When the heel of a hinged prosthetic foot strikes the ground, this spring lets the foot down softly, and in swing it brings the foot back.

Taken from the hinge axis, with the ankle at rest:

- Lower seat: a cup with a 19.4 mm bore, 3.5 mm deep, its floor 32 mm behind and 23 mm below.
- Upper seat: a socket in the ankle's arm, straight above. Its mouth is 17.6 mm across, 3 mm up; its floor is 9.5 mm up; its walls taper by 7 degrees a side.
- Travel: the upper seat comes down 8.6 mm at 15 degrees and lifts 3.3 mm at 6 degrees the other way. The spring must never go slack.
- Moment wanted: about 10 N m at rest and 50 N m at 15 degrees. A test puts 155 N m on it once.
- The pocket round it is 25.4 mm across at the bottom.
- Wet, and changed by clinics as it wears. 3,000 a year for new feet.

The seats are 32.5 mm apart at rest and open by another 3.3 mm. I make the bumper 37.5 mm long, so it is preloaded by 5 mm and keeps 1.7 mm for the rubber's set. At full travel it is squeezed by 13.6 mm, or 36%.

The diameter is 19 mm at the foot, to fit the cup. That leaves 3.2 mm a side in the pocket for the rubber to bulge; near full travel it may touch the wall. At 50 N m it carries 1.6 kN, or 5.6 MPa on its free section. Polyurethane rubber of 80 Shore A should give that; this and the single 155 N m are to be tested.

The upper part narrows to 17.4 mm at 11.5 mm below its top and then tapers by 7 degrees like the socket. Unsqueezed, it is 16.2 mm across at the socket's mouth, 0.7 mm a side clear, so it goes in easily; the preload swells it until it about fills the mouth, and it stays put. The head's edge is rounded to 2.5 mm and the foot's to 0.8 mm. It is pressed in a mould that parts just above the foot.

CAD program (OpenSCAD, mm):

```openscad
/* Heel bumper. Red polyurethane of 80 Shore A. Its tapered head sits in the arm's socket, and it is drawn at its free length, before it is squeezed between its seats.
It stands on z = 0, the cup's floor, about its own axis; the heights POCKET_Z, PARTING_Z (the socket's mouth) and SOCKET_Z count from the hinge axis. */

$fn = 96;

POCKET_Z = -24.5;
PARTING_Z = 3;
SOCKET_D = 17.6;
SOCKET_Z = 9.5;
SOCKET_DRAFT = 7;
CUP_FLOOR = 1.5;
BUMPER_D = 19;
BUMPER_PRELOAD = 5;  // the socket lifts by 3.3 at 6 degrees, which leaves 1.7 for the bumper's set
HEAD_R = 2.5;
FOOT_R = 0.8;

base = POCKET_Z + CUP_FLOOR;
neck = SOCKET_D / 2 - 0.1;
top = SOCKET_Z + BUMPER_PRELOAD - base;
head = neck - (SOCKET_Z + BUMPER_PRELOAD - PARTING_Z) * tan(SOCKET_DRAFT);
foot_draft = atan(0.2 / (top - 15));

function arc(x, y, r, from, to, steps = 24) =
    [for (i = [0:steps]) let (a = from + (to - from) * i / steps) [x + r * cos(a), y + r * sin(a)]];

module half() {
    // centres of the fillets, each tangent to a flat end and its drafted side
    foot_x = BUMPER_D / 2 - FOOT_R * tan(foot_draft) - FOOT_R / cos(foot_draft);
    head_x = head + HEAD_R * tan(SOCKET_DRAFT) - HEAD_R / cos(SOCKET_DRAFT);
    polygon(concat(
        [[0, 0]],
        arc(foot_x, FOOT_R, FOOT_R, -90, foot_draft),
        [[BUMPER_D / 2 - 0.2, top - 15], [neck, PARTING_Z - base]],
        arc(head_x, top - HEAD_R, HEAD_R, SOCKET_DRAFT, 90),
        [[0, top]]
    ));
}

module bumper() {
    rotate_extrude() half();
}

bumper();
```
